A tiny motor drives a gear train, and this is the first gear, fixed on the motor's shaft. Distances run from the shaft's free end back toward the motor.

- Shaft: 1.01 mm, with a 1.1 mm knurl from 0.9 to 1.7 mm.
- Mating gear: nylon, 30 teeth, module 0.3, 20° pressure angle, profile shift −0.45, tip radius 4.68 mm. Its axis is 5.55 mm away and its teeth lie from 0.3 to 1.3 mm.
- Ratio 30:7.
- The motor's fixed boss begins at 1.9 mm, inside a 3.8 mm hole. Another gear passes 1.4 mm beyond the shaft's end.
- Speed up to 14,600 rpm; torque 1.22 mN m when stalled.
- Greased, indoors.
- 20,000 a year.

Seven teeth at module 0.3 leave very little body. The roots lie at 0.81 mm radius and the bore at 0.5 mm, so the ring between them is 0.31 mm, and it has to hold a knurl pressed into it. A plastic ring that thin would creep or split. Brass C360 holds, turns freely and hobs cleanly.

The blank is turned, drilled and parted from bar, then hobbed. The teeth run straight through from end to end, so the hob needs no run-out.

So few teeth would be badly undercut at standard proportions. A shift of +0.45 module thickens their roots. The tips stand at 1.44 mm radius, well inside the 3.8 mm hole.

The pinion is 1.7 mm long and ends flush with the shaft. It overlaps the mating teeth by 0.3 mm at one end and 0.4 mm at the other, so end play never narrows the contact. It clears the motor's boss by 0.2 mm. At stall the teeth carry only 1.22 / 1.05 = 1.2 N.

The part in FreeCAD (millimetres):

```python
"""Motor pinion. Its end nearest the motor is at z = 0, and the shaft's free end at z = 1.7."""

import math
import FreeCAD as App
import Part
from FreeCAD import Vector

STAGES = [(0.3, 7, 30), (0.25, 10, 38), (0.4, 7, 23), (0.4, 7, 23)]
TOOTH_FORMS = [(0.45, 1.3, 0.6), (0.4, 1.35, 0.55), (0.45, 1.3, 0.55), (0.45, 1.3, 0.55)]  # contact ratios of 1.15 or more with the bores' play taken up
PRESSURE_ANGLE = 20
BACKLASH = 0.1
PINION_CLEARANCES = (0.2, 0.25, 0.2, 0.2)  # modules; the wheels' tips keep more room, so that their corners pass the pinions' round roots
PINION_Z = (15.3, 17)
PINION_BORE = 1


def polar(radius, degrees, z):
    return Vector(radius * math.cos(math.radians(degrees)), radius * math.sin(math.radians(degrees)), z)


def teeth(module, count, shift, addendum, dedendum, z, gap_inward):
    """Involute teeth with full round roots at height z, with a tooth on +x, or with a gap on -x."""
    angle = math.radians(PRESSURE_ANGLE)
    pitch_r = module * count / 2
    base_r = pitch_r * math.cos(angle)
    root_r, tip_r = pitch_r - module * dedendum, pitch_r + module * addendum
    thickness = module * (math.pi / 2 + 2 * shift * math.tan(angle) - BACKLASH / 2)

    def roll(r):
        return math.acos(min(1, base_r / r))

    def half(r):
        return thickness / (2 * pitch_r) + math.tan(angle) - angle - math.tan(roll(r)) + roll(r)

    def floor(r):
        """How deep a round root reaches if it leaves the flanks at r."""
        gap = math.pi / count - half(r)
        return r * (math.cos(gap) - math.sin(gap) * (1 - math.sin(gap + roll(r))) / math.cos(gap + roll(r)))

    form_r = min((root_r + module * k / 200 for k in range(200)), key=lambda r: abs(floor(r) - root_r))
    flank = (form_r, (form_r + tip_r) / 2, tip_r)
    halves = [math.degrees(half(r)) for r in flank]
    step = 360 / count
    edges = []
    for k in range(count):
        middle = k * step + (180 + step / 2 if gap_inward else 0)
        rising, falling = [[polar(r, middle + side * a, z) for r, a in zip(flank, halves)] for side in (-1, 1)]
        tip = [polar(tip_r, middle + side * halves[2], z) for side in (-1, 0, 1)]
        root = [polar(form_r, middle + halves[0], z), polar(root_r, middle + step / 2, z), polar(form_r, middle + step - halves[0], z)]
        for points in (rising, tip, falling[::-1], root):
            edges.append(Part.Arc(*points).toShape())
    return Part.Face(Part.Wire(edges))


def pinion_teeth(stage, z, gap_inward):
    (module, count, _), (shift, own, mate) = STAGES[stage], TOOTH_FORMS[stage]
    return teeth(module, count, shift, own, mate + PINION_CLEARANCES[stage], z, gap_inward)


length = PINION_Z[1] - PINION_Z[0]
pinion = pinion_teeth(0, 0, True).extrude(Vector(0, 0, length))
pinion = pinion.cut(Part.makeCylinder(PINION_BORE / 2, length + 2, Vector(0, 0, -1)))

result = pinion
Part.show(result)
```
